A painting robot stands on a round steel drum with a service window in it. A removable hood closes the window; please design what the hood screws to and seals on.

The drum's wall is 6 mm mild steel, with an inside radius of 404 mm. The window spans 16.7° either side of its centre line and runs from 75 to 408 mm above the base's underside. Inside, a steel top plate starts at 400 mm.

The hood comes with six M5 screws that point at the drum's axis. They sit 15.5° either side of centre, at 95, 238.5 and 382 mm. Fitters take it off at every service, and they need an opening of at least 180 × 260 mm to reach in.

The drum is kept at a slight overpressure against solvent vapour, so the edge must not leak. 300 a year.

The hood needs a continuous ledge inside the window, with threads that last. A frame of 10 mm S235 gives both. It is cut flat, rolled to an outside radius of 404 mm and welded to the inside of the drum, which also closes the gap.

It spans 19° either side, so it laps the wall by 16 mm at each flank and 17 mm below the window. At the top it stops at 399.8 mm, just under the top plate. The window runs on to 408 mm, so no wall covers that joint, and the weld to the drum leaves a slit 0.2 mm high and 235 mm long that would leak. A 3 mm fillet on the inside, along the frame's whole upper edge and round both its ends to the drum's wall, must join it to the top plate.

The opening spans 14.3° either side and runs from 95 to 382 mm: 195 mm wide at the inner face and 287 mm high. That leaves a ledge about 17 mm wide at the sides, 20 mm below and 18 mm above. The screws sit in the middle of the side ledges.

The M5 threads go right through, so they are 10 mm long, twice the screw's diameter. The drum's own 6 mm would give little more than half of that. The through threads open into the drum, so the hood's gasket must surround each screw, with a sealing washer under the head. Cut edges get a 0.3 mm chamfer, because hands pass through.

CAD program (FreeCAD, mm):

```python
"""Window seat."""

import math
import FreeCAD as App
import Part
from FreeCAD import Vector


def sin(degrees):
    return math.sin(math.radians(degrees))


def cos(degrees):
    return math.cos(math.radians(degrees))


def tan(degrees):
    return math.tan(math.radians(degrees))


EDGE_BREAK = 0.3  # chamfer of the cut edges that a hand meets
DRUM_R = 410
BASE_WALL = 6
SEAT_T, SEAT_ANGLE, SEAT_Z = 10, 19, (58, 399.8)
SEAT_OPENING, SEAT_OPENING_Z, SEAT_STUDS = 14.3, (95, 382), 15.5


def both(size):
    return (-size, size)


def middle(span):
    return (span[0] + span[1]) / 2


def ring(inner, outer, z0, z1):
    """The half section of a ring, on the XZ plane."""
    points = [(inner, z0), (inner, z1), (outer, z1), (outer, z0), (inner, z0)]
    return Part.Face(Part.makePolygon([Vector(r, 0, z) for r, z in points]))


def sector(half, z):
    points = [(0, 0), (500, -500 * tan(half)), (500, 500 * tan(half)), (0, 0)]
    face = Part.Face(Part.makePolygon([Vector(x, y, z[0]) for x, y in points]))
    return face.extrude(Vector(0, 0, z[1] - z[0]))


SEAT_R = DRUM_R - BASE_WALL
SCREW, LEAD = 5, 1.5


def screw_hole(angle, z):
    """A through hole for a screw of the window's hood, from outside towards the axis."""
    out = Vector(cos(angle), sin(angle), 0)
    start = out * (SEAT_R + LEAD) + Vector(0, 0, z)
    return Part.makeCylinder(SCREW / 2, SEAT_T + 2 * LEAD, start, -out)


section = ring(SEAT_R - SEAT_T, SEAT_R, *SEAT_Z).rotated(Vector(0, 0, 0), Vector(0, 0, 1), -SEAT_ANGLE)
seat = section.revolve(Vector(0, 0, 0), Vector(0, 0, 1), 2 * SEAT_ANGLE)
seat = seat.cut(sector(SEAT_OPENING, SEAT_OPENING_Z))

# The edges along the outline and the opening, without those across the thickness
cut_edges = [e for e in seat.Edges if abs(e.Length - SEAT_T) > 0.01]
seat = seat.makeChamfer(EDGE_BREAK, cut_edges)

heights = (*SEAT_OPENING_Z, middle(SEAT_OPENING_Z))
seat = seat.cut([screw_hole(a, z) for a in both(SEAT_STUDS) for z in heights])

result = seat
Part.show(result)
```
